We need the piece that ends the turning of a robot arm's base. Heights are from the bench, radii from the upright turning axis.

The fixed neck has a 73 mm radius and its top is at 66 mm. An arc groove in it is 8 mm wide on a 65 mm radius, with its floor at 47 mm. At the back, a 50 mm wide gate opens the groove outward above 58 mm. Your piece slides along the groove. An elastic buffer presses on each end of it, 23° either side of the middle.

Above turns a hub of 73 mm radius, underside at 67 mm. Its lug starts at the front, is 12 mm wide with parallel flanks, reaches from 74 to 80 mm radius and hangs down to 64 mm. It must land flat on your piece after 171° of turn either way, pushing with up to 2,270 N. Spilled drinks may get there. We build 200 a year.

The lug arrives 9° short of a half turn, from either side. The nose therefore has two flanks, each leaning 9° and set off by half the lug's width, so that contact is flat. The contact face is about 6 × 7 mm, which gives 2,270 / 42 = 54 N/mm².

The nose is weakest just outside the groove, about 10.7 mm wide with its fillets and 8 mm high. With the force 7 mm further out, bending there is 2,270 × 7 / (8 × 10.7² / 6) = 104 N/mm², and twist adds to it. C45 steel carries that with room to spare. 2.2 mm fillets ease the root.

A curved shoe, 7.9 mm wide and spanning 46°, slides in the groove. Its top at 66.5 mm lies 0.5 mm under the hub, which keeps it in without screws. The nose clears the gate's sill by 0.5 mm, then rises to 71 mm outside the hub, from 74 mm outward.

It is milled from bar, as 200 a year would not repay a forging die. Blackened C45 will not do against rust here: blackening protects only while it is oiled, and a spilled drink washes the oil off and can stand in the groove up to the gate's sill, 11 mm deep. Rust would take up the shoe's 0.1 mm of play and jam it, and the lug would then strike with no buffer behind the nose. Before it is made, the steel must change to stainless 1.4057, quenched and tempered, which is stronger than C45; the sizes stay.

The part in FreeCAD (millimetres):

```python
"""Stop block."""

import math
import FreeCAD as App
import Part
from FreeCAD import Vector

STOP_AT, STOP_Y, STOP_Z = 171, (74, 87), (58.5, 71)  # axis 1's lug lands flat on the stop block at this angle
GROOVE_R = 65
GROOVE_W = 8
GROOVE_FLOOR = 47
SHOE_SPAN = 46
SHOE_PLAY = 0.1
SHOE_TOP = 66.5
STOP_LUG_W = 12


def pad(edges, start, end):
    face = Part.Face(Part.Wire(edges))
    face.translate(Vector(0, 0, start))
    return face.extrude(Vector(0, 0, end - start))


def arc_slot(r, width, span, start, end):
    """Its middle is on +y."""
    half = math.radians(span / 2)
    x, y = math.sin(half), math.cos(half)
    inner, outer = r - width / 2, r + width / 2
    a, b = Vector(-inner * x, inner * y, 0), Vector(inner * x, inner * y, 0)
    c, d = Vector(outer * x, outer * y, 0), Vector(-outer * x, outer * y, 0)
    return pad([
        Part.Arc(a, Vector(0, inner, 0), b).toShape(),
        Part.LineSegment(b, c).toShape(),
        Part.Arc(c, Vector(0, outer, 0), d).toShape(),
        Part.LineSegment(d, a).toShape(),
    ], start, end)


def wedge(angle, near, reach, apex, start, end):
    """It opens toward +y."""
    slope = math.tan(math.radians(angle / 2))
    x1, x2 = (near - apex) * slope, (reach - apex) * slope
    outline = Part.makePolygon([
        Vector(-x1, near, 0), Vector(x1, near, 0),
        Vector(x2, reach, 0), Vector(-x2, reach, 0), Vector(-x1, near, 0),
    ])
    return pad(outline.Edges, start, end)


lean = 180 - STOP_AT
apex = STOP_LUG_W / 2 / math.sin(math.radians(lean))
shoe_w = GROOVE_W - SHOE_PLAY

shoe = arc_slot(GROOVE_R, shoe_w, SHOE_SPAN, GROOVE_FLOOR, STOP_Z[0])

bridge = arc_slot(GROOVE_R, shoe_w, SHOE_SPAN, STOP_Z[0], SHOE_TOP)
nose = wedge(2 * lean, GROOVE_R, STOP_Y[1], apex, STOP_Z[0], SHOE_TOP)
bridge = bridge.fuse(nose).removeSplitter()

# the two upright edges where the nose leaves the shoe
middle = (STOP_Z[0] + SHOE_TOP) / 2
upright = [e for e in bridge.Edges if abs(e.CenterOfMass.z - middle) < 0.01]
upright.sort(key=lambda e: e.CenterOfMass.distanceToPoint(Vector(0, GROOVE_R, middle)))
bridge = bridge.makeFillet(2.2, upright[:2])

lug = wedge(2 * lean, STOP_Y[0], STOP_Y[1], apex, SHOE_TOP, STOP_Z[1])

result = shoe.multiFuse([bridge, lug]).removeSplitter()
Part.show(result)
```
